- This cross pin links a pull rod to the forked lever of a toggle latch.
- The fork has two legs, at the pin about 6.8 mm thick and 32.8 mm apart inside, with 14 mm reamed bores in line. The pin turns in them each time the latch is worked.
- An M6 rod crosses the pin at mid-length, at right angles. A nut on either side of the pin, 10 mm across flats, sets the rod's length and holds it.
- Rod pull: 3.5 kN, held for as long as the latch is shut.
- The ends may not stand out of the fork, which is 46.4 mm wide.
- Outdoors, wet, with pesticide.
- Yearly need: 120,000.

The rod pulls at the middle and the fork holds the pin 20 mm to each side. With the pull spread over the nut, that bends the pin with about 31 N m, just where the rod's hole weakens it. The section left there has a modulus of about 90 mm³, so the stress is 340 MPa. Mild steel would yield. Hardened and tempered 42CrMo4 has more than twice the strength needed.

The pin is turned to 13.95 mm, a running fit in the 14 mm bores, and 46.4 mm long, flush with the fork. Its ends are chamfered by 0.5 mm to find the bores.

Nuts need flat seats. Two flats, 10 mm apart and 13 mm long, are milled at the middle; a 10 mm nut is 11.5 mm over its corners, so it can turn there. The hole is 6.2 mm. With the rod through it, the pin can't slide out of the fork. Zinc protects it.

The part in build123d (millimetres):

```python
"""Rod shaft. Turns in the lever."""

from build123d import *

LEVER_H = 23.2
BARREL_D = 14
BARREL_FLAT = 5
NUT_SEAT = 13
SIDES = (1, -1)
X = Vector(1, 0, 0)
CUT = Mode.SUBTRACT


def outline(points, radius=0):
    """A flat face through points, with rounded corners."""
    face = Face(Wire.make_polygon([(x, y, 0) for x, y in points]))
    face = face if face.normal_at().Z > 0 else Face(Wire.make_polygon([(x, y, 0) for x, y in reversed(points)]))
    return face.fillet_2d(radius, face.vertices()) if radius else face


def pad(face, start, end, draft=0, mode=Mode.ADD, plane=Plane.XY):
    """Extrudes a flat face from one height on the plane to another; with draft it narrows on the way."""
    with BuildSketch(plane.offset(start)) as sketch:
        add(face)
    extrude(sketch.sketch, amount=end - start, taper=draft, mode=mode)


def block(x0, x1, y0, y1, radius=0):
    return outline([(x0, y0), (x1, y0), (x1, y1), (x0, y1)], radius)


def spun(profile, mode=Mode.ADD, plane=Plane.XY):
    """Revolves a profile of (radius, height) about the plane's normal."""
    with BuildSketch(Plane(plane.origin, x_dir=plane.x_dir, z_dir=-plane.y_dir)) as sketch:
        add(outline(profile))
    revolve(sketch.sketch, Axis(plane.origin, plane.z_dir), mode=mode)


def hole(at, along, d, depth, **more):
    """One line of a drilling plan; more: tap and tap_depth, or ream."""
    return {"at": tuple(Vector(at)), "along": tuple(Vector(along).normalized()), "d": d, "depth": depth, **more}


def drill(plan):
    """Cuts the holes of a drilling plan, each ending in the drill's point."""
    for h in plan:
        d, plane = h.get("ream", h["d"]), Plane(Vector(h["at"]), z_dir=Vector(h["along"]))
        mouth = [(h["tap"] / 2, 0), (h["tap"] / 2, h["tap_depth"]), (d / 2, h["tap_depth"])] if "tap" in h else [(d / 2, 0)]
        spun([(0, 0), *mouth, (d / 2, h["depth"]), (0, h["depth"] + 0.3 * d)], CUT, plane)


def rod_shaft_holes():
    return [hole((BARREL_FLAT, 0, 0), -X, 6.2, 2 * BARREL_FLAT + 1)]


with BuildPart() as shaft:
    Cylinder(BARREL_D / 2 - 0.025, 2 * LEVER_H)
    chamfer(shaft.edges().filter_by(GeomType.CIRCLE), 0.5)
    for k in SIDES:  # seats of the nuts
        pad(block(*sorted((k * BARREL_FLAT, k * BARREL_D)), -BARREL_D, BARREL_D), -NUT_SEAT / 2, NUT_SEAT / 2, mode=CUT)
    drill(rod_shaft_holes())

result = shaft.part
```
